- Foot of the anchor by which an underwater vehicle is hauled out on its tether.
- It lies on a riser block 84 mm long and 38.1 mm wide; datum is the middle of the block's top, x forward.
- Threads reached through the part: M6 at x 34, on the centre line; two M5 at x −37, 14.5 mm to each side.
- A screw head at x −22 lies sunk in the block and must stay covered.
- Two upright cheeks of 4.76 mm stainless 316 sheet stand on the part, 17 mm apart inside, from x −29 to 19. They carry the shackle.
- Worst load: 1,000 N upward at x 8.
- Service: sea water, years of it, with no paint.
- Needed: 100 a year.

The cheeks have to pass 1,000 N into this plate, so I weld them to it and make it of the same 316 sheet, 4.76 mm thick. One laser job then cuts base and cheeks, and the weldment is passivated as a whole.

Between the front screw and the rear pair, 71 mm apart, the front takes 1,000 × 45/71 = 634 N. The plate is unsupported for 15 mm between that screw and the cheeks. The moment of 9,500 N mm on 44 × 4.76 mm gives 57 MPa, against a yield of about 205.

At 88 × 44 mm the plate overlaps the riser by 2 to 3 mm all round, and its corners have a 5 mm radius, so a slack tether doesn't catch. It has only three holes, one of 6.6 mm and two of 5.5 mm. Over the riser's sunk screw it stays whole.

The model, in CadQuery:

```python
"""Anchor base."""

import cadquery as cq

SIDES = (-1, 1)  # starboard, port
CLEARANCE = {2: 2.4, 2.5: 2.9, 3: 3.4, 4: 4.5, 5: 5.5, 6: 6.6}  # ISO 273
ANCHOR_SIZE = (88, 44)
ANCHOR_SHEET = 4.76
ANCHOR_SCREWS, STOP_X, STOP_PITCH = (-22, 34), -37, 29  # x of the riser's sunk screw and of the front M6; x of the two M5, and their spacing
STOP_SCREWS = [(STOP_X, side * STOP_PITCH / 2) for side in SIDES]

thick = ANCHOR_SHEET

result = (
    cq.Workplane("XY")
    .box(*ANCHOR_SIZE, thick, centered=(True, True, False))
    .edges("|Z")
    .fillet(5)
    .faces(">Z")
    .workplane(origin=(0, 0, thick))
    .pushPoints([(ANCHOR_SCREWS[1], 0)])
    .hole(CLEARANCE[6])
    .pushPoints(STOP_SCREWS)
    .hole(CLEARANCE[5])
)
```
